- Job: keeps a robot's torch hose apart from the motor leads where both pass through the turning joint of the forearm.
- Inside: a hose 18 mm across, which twists and slides. It carries 250 A at 60 % duty and gets hot.
- Outside: a passage of 46 mm bore. Two lead sleeves, 7 mm across, lie on opposite sides of the tube and wind round it as the forearm turns ±165°.
- Ends: plastic fittings, made to suit the tube, with stops 324 mm apart. They hold it still and round off its edges.
- Quantity: 400 a year.

The passage sets the diameter. A 28 mm tube leaves (46 − 28)/2 = 9 mm on each side for the 7 mm leads. With a 1.5 mm wall its bore is 25 mm, 3.5 mm clear of the hose all round.

Aluminium spreads the hose's heat along the tube, where a plastic one would hold it in. 6061 is sold as drawn tube in this form, so the part is only sawn to 324 mm. The end fittings stop and hold it, so it needs no threads, steps or holes.

The leads rub on the outside with every turn of the forearm, so the tube is hard anodised, 25 µm. A rise of 25 K lengthens it by 324 × 23×10⁻⁶ × 25 = 0.19 mm, which the plastic fittings can take.

The model, in CadQuery:

```python
"""Guide tube."""

import cadquery as cq

GUIDE_D = 28
GUIDE_WALL = 1.5
GUIDE_LONG = 324

bore = GUIDE_D - 2 * GUIDE_WALL

result = cq.Workplane("XY").circle(GUIDE_D / 2).circle(bore / 2).extrude(GUIDE_LONG)
```
